A gripper and its camera must be fixed to a robot's tool face by one adapter. The gripper has to come off without disturbing the adapter.

z = 0 is the tool face, positive toward the fingers.
- Tool face: 78 mm across; pilot bore 31.5 mm, 7 mm deep; six M4 threads, 8 mm deep, on a 49 mm circle from 30°; a 4.03 mm dowel hole, 7 mm deep, at x = 24.5.
- Gripper: a sleeve 62 mm inside and 70 mm outside, starting at z = 20, with three 4.5 mm radial holes at 0°, 120° and 240°, z = 26.5. Screw heads inside it begin at z = 40.
- Camera bracket: a foot 28 mm wide, z = 0 to 20, on a flat at y = 32; M3 screws at x = ±9.5, z = 10.
- If the fingers jam, the joint turns with 28 Nm.
- 100 a year.

Two round fits on one axis make this a turned part, with one flat milled for the camera. It is 6061-T6, anodised black.

A 31.46 mm spigot, 3 mm long, centres it on the arm. The body is 70 mm across up to z = 20.5, where the sleeve begins. A 61.96 mm spigot then carries the sleeve to z = 33 and stays 7.5 mm short of the screw heads inside. Three radial M4 threads hold the sleeve, so the gripper comes off from outside.

The camera's foot is 20 mm high and sits between the tool face and the sleeve, which both reach out past the flat. With the shoulder at z = 20 it would have no play, and a foot slightly over size wouldn't go in. Milled to ±0.2 mm and painted 0.08 mm thick on both faces, it can be 20.36 mm high. So the shoulder and the end of the flat are at z = 20.5, and the three radial threads at z = 27. The shoulder and the flat's end must be held to ±0.1 mm, which leaves the largest foot 0.04 mm. The whole gripper sits 0.5 mm further out than the brief puts it, which the robot's tool length must include.

The six tool screws sit in deep counterbores with 10 mm of metal under the heads. M4 × 16 screws then reach 6 mm into the tool face. They are open from the front once the gripper is off.

A dowel pressed in at x = 24.5 fixes the angle. If it alone took the 28 Nm, it would see 1,140 N, or 91 MPa. A 37 mm bore lightens the middle.

CAD program (build123d, mm):

```python
"""Gripper plate."""

import math
from build123d import *

CLEAR = {2: 2.4, 2.5: 2.9, 3: 3.4, 4: 4.5, 5: 5.5, 6: 6.6, 8: 9}  # ISO 273 clearance holes
COUNTERBORE = {3: 6.5, 4: 8, 5: 10, 6: 11, 8: 15}
PITCH = {2: 0.4, 2.5: 0.45, 3: 0.5, 4: 0.7, 5: 0.8, 6: 1, 8: 1.25}
LEAD_IN = 0.5
SLIP = 0.04
PRESS = 0.02
DOWEL_D = 4
DOWEL_L = 12
DOWEL_PROUD = 4.5
DOWEL_SPARE = 2.5
TOOL_PCD = 49
TOOL_PILOT = 31.5
TOOL_DOWEL = [(TOOL_PCD / 2, 0)]
GRIP_D = 70
GRIP_PLATE = 20
FOOT_PLAY = 0.5  # between the camera's foot and the sleeve
GRIP_SPIGOT = 33
GRIP_SPIGOT_D = 62
GRIP_FLAT = 32
CUP_SCREWS = (0, 120, 240)
STALK_SCREWS = 9.5
CUT = Mode.SUBTRACT
MIDDLE_POINT = [(0, 0)]


def polar(r, angle):
    return (r * math.cos(math.radians(angle)), r * math.sin(math.radians(angle)))


def circle_of(pcd, count, start=0):
    return [polar(pcd / 2, start + 360 * k / count) for k in range(count)]


def pair(x, y=0):
    return [(-x, y), (x, y)]


def radial(angle, z, plane=Plane.XY):
    """The plane on the axis at height z whose normal points outward at that angle."""
    return Plane(plane.location * Plane((0, 0, z), x_dir=(*polar(1, angle + 90), 0), z_dir=(*polar(1, angle), 0)).location)


def facing(y):
    """The plane at y that looks toward -y, with x to the right and z up."""
    return Plane.XZ.offset(-y)


def outline(points, plane=Plane.XY):
    """A closed sketch. A third number at a corner is its radius or, if negative, its chamfer."""
    with BuildSketch(plane) as sketch:
        with BuildLine():
            Polyline(*[p[:2] for p in points], close=True)
        make_face()
        for x, y, size in (p for p in points if len(p) == 3):
            corner = sketch.vertices().sort_by_distance((x, y, 0))[0]
            fillet(corner, size) if size > 0 else chamfer(corner, -size)
    return sketch.sketch


def rounded_rectangle(w, h, r, centre=(0, 0), plane=Plane.XY):
    with BuildSketch(plane) as sketch:
        with Locations(centre):
            if 2 * r >= min(w, h):
                SlotOverall(max(w, h), min(w, h), rotation=90 * (h > w))
            elif r:
                RectangleRounded(w, h, r)
            else:
                Rectangle(w, h)
    return sketch.sketch


def spin(points, plane=Plane.XY, mode=Mode.ADD):
    """Revolves a profile of (radius, height) about the plane's normal."""
    revolve(outline(points, Plane(plane.origin, x_dir=plane.x_dir, z_dir=-plane.y_dir)), Axis(plane.origin, plane.z_dir), mode=mode)


def pad(w, h, z0, z1, r=0, centre=(0, 0), plane=Plane.XY, mode=Mode.ADD):
    extrude(rounded_rectangle(w, h, r, centre, plane.offset(z0)), z1 - z0, dir=plane.z_dir, mode=mode)


def pocket(w, h, z0, z1, r=0, centre=(0, 0), plane=Plane.XY):
    pad(w, h, z0, z1, r, centre, plane, CUT)


def boss(d, z0, z1, at=MIDDLE_POINT, plane=Plane.XY, mode=Mode.ADD):
    with BuildSketch(plane.offset(z0)) as sketch:
        with Locations(*at):
            Circle(d / 2)
    extrude(sketch.sketch, z1 - z0, dir=plane.z_dir, mode=mode)


def holes(d, z0, z1, at=MIDDLE_POINT, plane=Plane.XY):
    boss(d, z0, z1, at, plane, CUT)


def tapped(d, z0, z1, at=MIDDLE_POINT, plane=Plane.XY):
    """Blind threads from z0 to z1; the tap drill runs three pitches further."""
    holes(d, z0, z1, at, plane)
    holes(round(d - PITCH[d] + 0.01, 1) if d > 3 else d - PITCH[d], z1, z1 + math.copysign(3 * PITCH[d], z1 - z0), at, plane)


def counterbored(d, top, bottom, at, plane=Plane.XY, sink=None):
    holes(CLEAR[d], top, bottom, at, plane)
    holes(COUNTERBORE[d], top, top + math.copysign(sink or d + 0.5, bottom - top), at, plane)


CUP_SCREW_Z = (GRIP_PLATE + GRIP_SPIGOT) / 2 + FOOT_PLAY  # the sleeve moves out with the shoulder

pilot, spigot, shoulder = (TOOL_PILOT - SLIP) / 2, (GRIP_SPIGOT_D - SLIP) / 2, GRIP_PLATE + FOOT_PLAY
with BuildPart() as part:
    spin([(12, -3), (pilot, -3, -LEAD_IN), (pilot, 0), (GRIP_D / 2, 0, -1), (GRIP_D / 2, shoulder), (spigot, shoulder), (spigot, GRIP_SPIGOT, -LEAD_IN), (18.5, GRIP_SPIGOT), (18.5, 4), (12, 4)])
    pocket(GRIP_D, 10, 0, shoulder, centre=(0, GRIP_FLAT + 5))
    counterbored(4, GRIP_SPIGOT, 0, circle_of(TOOL_PCD, 6, 30), sink=GRIP_SPIGOT - 10)
    holes(DOWEL_D - PRESS, 0, DOWEL_L - DOWEL_PROUD + DOWEL_SPARE, TOOL_DOWEL)
    for angle in CUP_SCREWS:
        tapped(4, spigot, spigot - 7.5, plane=radial(angle, CUP_SCREW_Z))
    tapped(3, 0, 7, pair(STALK_SCREWS, GRIP_PLATE / 2), facing(GRIP_FLAT))

result = part.part
```
